Users bolt their grippers to the last joint of a robot, on a face to ISO 9409-1-31.5-4-M5 that must lie 9 mm ahead of the output face of its reducer; 500 a year are needed, and tools are changed often. The output is 43.98 mm in diameter and stands 3 mm out of its housing, with eight M3 threads 7 mm deep on a 38 mm circle and, opposite the user's dowel hole, a radial slot 5 mm wide and 3.5 mm deep at 15 mm radius that sets the angle, midway between two of the threads. Round the output, the heads of the housing's six M3 screws, 5.5 mm wide on a 56 mm circle, stand still and reach as far forward as the output face. The piece turns in a 62.6 mm bore that ends 8 mm ahead of the output face, and it carries 12 kg centred 100 mm ahead of the tool face and 50 mm off the axis, with torque peaks of 23 N m.

Frequent tool changes wear threads, so I choose C45 steel rather than aluminium, turned and nickel-plated.

The disc is 62 mm in diameter and turns with 0.3 mm of gap in the bore. Its face stands 1 mm out, so a wide tool clears the rim. On the back, a collar 2 mm deep with a 44 mm bore centres it on the output and stays 1 mm off the housing. The collar is 49 mm outside, which leaves 0.75 mm to the heads of the housing's screws, and the disc begins 1 mm ahead of them.

Eight M3 screws go in from the front. Their heads are sunk 3.5 mm, below the tool's seat. At 2 N m each clamps with 3.3 kN, so friction holds 8 × 3,300 × 0.15 × 0.019 = 75 N m against 23. A 5 mm dowel, pressed into a blind hole in the back, only sets the angle in the slot.

The tool side has what the standard asks for: four M5 threads and a 5 mm dowel hole on 31.5 mm, and a 20 mm recess, here 6 mm deep.

CAD program (CadQuery, mm):

```python
"""Tool flange."""

import cadquery as cq

WRIST = 80
PILOT = 2
PRESS = 0.03
GEAR_OUTPUT, GEAR_LENGTH = 44, 27
BOLT_CIRCLE, BOLT_COUNT, BOLT_THREAD, BOLT_CLEAR = 38, 8, 3, 3.4
J6_DOWEL = -15
J6_SEAT = 44
EDGE = 0.3
TOOL_FACE, TOOL_COLLAR, HEAD_SINK = 62, 49, 3.5
TOOL_CIRCLE, TOOL_RECESS, TOOL_DOWEL = 31.5, 20, 5  # ISO 9409-1-31.5-4-M5
TOOL_THREAD = 5
CENTRE_BORE = 8


def tool_flange():
    """On the J6 output, with eight screws and a dowel; its face is that of ISO 9409-1-31.5-4-M5, with the dowel hole on x, which points up when the robot stands at zero."""
    thick = WRIST - J6_SEAT - GEAR_LENGTH
    floor = thick - 6
    collar, face = TOOL_COLLAR / 2, TOOL_FACE / 2
    socket, bore, recess = GEAR_OUTPUT / 2, CENTRE_BORE / 2, TOOL_RECESS / 2

    # (radius, height) corners, with a lead-in on every edge
    outside = [
        (collar - EDGE, -PILOT), (collar, -PILOT + EDGE), (collar, 1),
        (face - EDGE, 1), (face, 1 + EDGE), (face, thick - EDGE), (face - EDGE, thick),
    ]
    inside = [
        (recess + EDGE, thick), (recess, thick - EDGE), (recess, floor),
        (bore + EDGE, floor), (bore, floor - EDGE), (bore, EDGE), (bore + EDGE, 0),
        (socket, 0), (socket, -PILOT + EDGE), (socket + EDGE, -PILOT),
    ]
    body = cq.Workplane("XZ").polyline(outside + inside).close().revolve(360, (0, 0), (0, 1))

    body = (
        body.faces(">Z").workplane(origin=(0, 0, thick))
        # tool threads
        .polarArray(TOOL_CIRCLE / 2, 45, 360, 4).hole(TOOL_THREAD)
        # dowel hole
        .pushPoints([(TOOL_CIRCLE / 2, 0)]).hole(TOOL_DOWEL)
        # screw holes and counterbores
        .polarArray(BOLT_CIRCLE / 2, 180 / BOLT_COUNT, 360, BOLT_COUNT)
        .cboreHole(BOLT_CLEAR, 2 * BOLT_THREAD, HEAD_SINK)
    )

    # seat of the dowel
    r, deep = (5 - PRESS) / 2, 5.5
    core = r - 0.1
    seat = (
        cq.Workplane("XZ", origin=(J6_DOWEL, 0, 0))
        .polyline([(0, -2), (r, -2), (r, deep), (core, deep), (core, deep + 0.5), (0, deep + 0.5 + 0.36 * core)])
        .close()
        .revolve(360, (0, 0), (0, 1))
    )
    return body.cut(seat)


result = tool_flange()
```
